Insert for the thumb's fingertip cap on a powered glove; 20 needed a year.

- Job: carry the cap's pull to the end of the thumb, and house a vibration motor of 8 x 2 mm with its wire splice.
- Datum: the cap's open mouth, on its axis.
- Cap inside: 18 mm across, straight to 9.5 mm, then a half ball up to 18.5 mm. On the palm side and the back it has a flat, tilted 45°, 8 mm from the ball's centre.
- A force sensor sits outside each flat; its wires must reach the splice, entering 3 mm to one side of the flat's middle.
- The thumb ends in a ball of 9.5 mm radius, centred 1.6 mm above the datum, with 1 mm of felt over it.
- The motor's lead leaves at the thumb's flank.
- Load: 27 N along the axis, toward the hand. The thumb must not press on the motor.

Between felt and cap there are 6.4 mm on the axis for motor, floor and roof. The outside copies the cap's dome and its two flats, so I print it in tough resin, hollow upward.

The hollow has a radius of 10.5 mm, the thumb's ball plus felt. It spreads the load over a projected circle of 8.2 mm radius: 27 / 211 mm² = 0.13 MPa. The crown's lower edge thins to about 0.8 mm there and stops, so it ends without a sharp lip.

Above the hollow a floor of 0.8 mm keeps the thumb off the motor. The motor slides in from the flank through a slot of 8.4 x 2.2 mm, which leaves 0.2 mm over its thickness. The splice lies in the slot's mouth, where the lead leaves. Two 1 mm holes bring the sensors' wires from the flats into the slot. The roof is 3.4 mm thick at its middle.

The model, in FreeCAD:

```python
"""Thumb crown."""

import math

import FreeCAD as App
import Part
from FreeCAD import Vector

SHELL = 1
FLEX, EXTEND = -1, 1  # palm side and back, as the sign of y

R = 10  # over the sleeves
CAP = 9.5  # straight length of the fingertip, under its half ball
LEAD_FLANK = -1  # the side on which a fingertip's lead leaves, as the sign of x

TIP_SENSOR_D = 8
TIP_TILT = 45
TIP_FLAT = 1
TIP_WIRE_D = 1
BUZZER_ROOM = (8.4, 2.2)
TIP_CROWN = 4.4
CROWN_WALL = 0.8
SEAT_EASE = 0.5

BUZZER_Z = CAP + R - TIP_CROWN


def tip_seat():
    """Height of the centre, and radius, of the hollow in the crown."""
    r = R + SEAT_EASE
    return BUZZER_Z - BUZZER_ROOM[1] - CROWN_WALL - r, r


def seat_z(wide):
    """Height at which the hollow has the given radius."""
    z, r = tip_seat()
    return round(z + math.sqrt(r**2 - wide**2), 1)


def facing(side):
    """What lies on the palm side, turned to the back if need be."""
    return App.Rotation(Vector(0, 0, 1), 90 + 90 * side)


def tip_flat(side):
    """Seat of a fingertip's sensor: z out of the cap, y toward its crown."""
    tilt = App.Rotation(Vector(1, 0, 0), 90 - TIP_TILT)
    centre = App.Placement(Vector(0, 0, CAP), facing(side) * tilt)
    return centre * App.Placement(Vector(0, 0, R - TIP_FLAT), App.Rotation())


def tip_wire_way(side):
    """Where a sensor's wires go in to the crown's slot, z outward."""
    x = side * LEAD_FLANK * (TIP_WIRE_D - TIP_SENSOR_D / 2)
    return tip_flat(side) * App.Placement(Vector(x, 0, 0), App.Rotation())


def tip_form(inside):
    """A fingertip's outside with the flats of its sensors, or the same so much further in."""
    r = R - inside
    top, side_end = Vector(0, 0, CAP + r), Vector(r, 0, CAP)
    middle = Vector(r * math.cos(math.pi / 4), 0, CAP + r * math.sin(math.pi / 4))
    profile = Part.Wire([
        Part.makeLine(top, Vector(0, 0, 0)),
        Part.makeLine(Vector(0, 0, 0), Vector(r, 0, 0)),
        Part.makeLine(Vector(r, 0, 0), side_end),
        Part.Arc(side_end, middle, top).toShape(),
    ])
    form = Part.Face(profile).revolve(Vector(0, 0, 0), Vector(0, 0, 1), 360)
    for side in (FLEX, EXTEND):
        flat = Part.makeCylinder(R, 2 * TIP_FLAT, Vector(0, 0, -inside))
        form = form.cut(flat.transformed(tip_flat(side).toMatrix()))
    return form


(z, r), (width, height) = tip_seat(), BUZZER_ROOM

base = seat_z(R - SHELL - CROWN_WALL)
crown = tip_form(SHELL).common(Part.makeBox(2 * R, 2 * R, 2 * R, Vector(-R, -R, base)))
crown = crown.cut(Part.makeSphere(r, Vector(0, 0, z)))

# Slot for the buzzer, round at its inner end and open on the lead's side
floor = BUZZER_Z - height
outer = LEAD_FLANK * R
p1 = Vector(0, -width / 2, floor)
p2 = Vector(outer, -width / 2, floor)
p3 = Vector(outer, width / 2, floor)
p4 = Vector(0, width / 2, floor)
slot = Part.Wire([
    Part.makeLine(p1, p2),
    Part.makeLine(p2, p3),
    Part.makeLine(p3, p4),
    Part.Arc(p4, Vector(-LEAD_FLANK * width / 2, 0, floor), p1).toShape(),
])
crown = crown.cut(Part.Face(slot).extrude(Vector(0, 0, height)))

for side in (FLEX, EXTEND):
    depth = SHELL + height
    way = Part.makeCylinder(TIP_WIRE_D / 2, depth, Vector(0, 0, -depth))
    crown = crown.cut(way.transformed(tip_wire_way(side).toMatrix()))

result = crown
Part.show(result)
```
